In a small servo's gear train, this wheel takes the drive from an 8-tooth pinion and passes it to the last pinion, on which it is fixed. The ratio is 35:8. Heights start at the top face of the wheel below.

The driving pinion has module 0.3, a 20 degree pressure angle and a shift of +0.5. Its axis is 6.45 mm away and its teeth run from 0 to 2.05. The pinion that carries our wheel has 9 teeth of module 0.4 with a shift of +0.5, turned down at one end to a toothed stub 3.82 across; the stub's length will follow your wheel. The output wheel sweeps past at 2.2. The pair can float 0.2 endwise, and neighbours need another 0.2 for tolerances. On the far side, 7.02 from our axis, turns a spindle 2.9 across.

The wheel carries 154 mN m at stall and turns at up to 250 rpm, in grease. We build 200,000 a year.

Between the two neighbouring wheels there is 2.2 mm. Taking 0.4 off each side for float and tolerance leaves a face of 1.4 mm.

The tooth force is 154 / 5.25 = 29 N. I estimate about 260 MPa at the roots, too close to the 310 at which brass yields, so the wheel is 42CrMo4 at about 750. It is turned from bar, broached and hobbed.

A shift of -0.5 balances the pinion's +0.5 and keeps the centres at 0.3 x 43 / 2 = 6.45 mm. It also brings the tip diameter down to 10.8 mm, which clears the spindle by 0.17; unshifted teeth would clear it by only 0.02. Backlash of 0.04 mm comes off this wheel's teeth.

The centre is a toothed socket, 3.8 mm across and 0.02 tight on the stub's tips. Torque passes through the teeth, with no key and no reliance on the press alone.

The part in CadQuery (millimetres):

```python
"""Third wheel. z = 0 is its lower face, 0.4 above the top face of the wheel below."""

from math import acos, cos, degrees, pi, radians, sin, tan
import cadquery as cq

PRESSURE_ANGLE = 20
# a pinion's teeth run on as stubs, pressed into a toothed socket in its wheel
FINE_PINION = dict(module=0.3, teeth=8, shift=0.5, tip_d=3.25, socket_d=2.6)  # drives this wheel
COARSE_PINION = dict(module=0.4, teeth=9, shift=0.5, tip_d=4.75, socket_d=3.8)
# the backlash comes off the wheel
STAGE_3 = dict(pinion=FINE_PINION, wheel=35, face=1.4, shift=-0.5, backlash=0.04)
STUB_ROOT_PLAY = 0.05


def polar(r, angle):
    return r * cos(radians(angle)), r * sin(radians(angle))


def tip_d(stage):
    return stage["pinion"]["module"] * (stage["wheel"] + 2 + 2 * stage["shift"])


def root_d(module, teeth, shift):
    return module * (teeth - 2.5 + 2 * shift)


def toothed(module, teeth, shift, outer_d, thinner=0, root_play=0):
    """Involute teeth, one of them on +X. Each flank is an arc through three points of the involute."""
    alpha, pitch_r = radians(PRESSURE_ANGLE), module * teeth / 2
    base_r, tip_r, root_r = pitch_r * cos(alpha), outer_d / 2, (root_d(module, teeth, shift) + root_play) / 2
    thick = module * (pi / 2 + 2 * shift * tan(alpha)) - thinner

    def half(r):
        roll = acos(min(base_r / r, 1))
        return degrees(thick / (2 * pitch_r) + tan(alpha) - alpha - tan(roll) + roll)

    start_r, step = max(base_r, root_r), 360 / teeth
    mid_r = (start_r + tip_r) / 2
    outline = cq.Workplane("XY").moveTo(*polar(root_r, -half(root_r)))
    for k in range(teeth):
        angle = k * step
        if start_r > root_r:
            outline = outline.lineTo(*polar(start_r, angle - half(start_r)))
        outline = (
            outline
            .threePointArc(polar(mid_r, angle - half(mid_r)), polar(tip_r, angle - half(tip_r)))
            .threePointArc(polar(tip_r, angle), polar(tip_r, angle + half(tip_r)))
            .threePointArc(polar(mid_r, angle + half(mid_r)), polar(start_r, angle + half(start_r)))
        )
        if start_r > root_r:
            outline = outline.lineTo(*polar(root_r, angle + half(root_r)))
        outline = outline.threePointArc(
            polar(root_r, angle + step / 2), polar(root_r, angle + step - half(root_r))
        )
    return outline.close()


def wheel_teeth(stage):
    return toothed(stage["pinion"]["module"], stage["wheel"], stage["shift"], tip_d(stage), stage["backlash"])


def stub_socket(pinion):
    """The toothed hole in a wheel that takes its pinion's stub teeth."""
    return toothed(
        pinion["module"], pinion["teeth"], pinion["shift"], pinion["socket_d"], root_play=STUB_ROOT_PLAY
    )


stage = STAGE_3
pinion = COARSE_PINION

wheel = wheel_teeth(stage).extrude(stage["face"])
wheel = wheel.cut(stub_socket(pinion).extrude(stage["face"]))

result = wheel
```
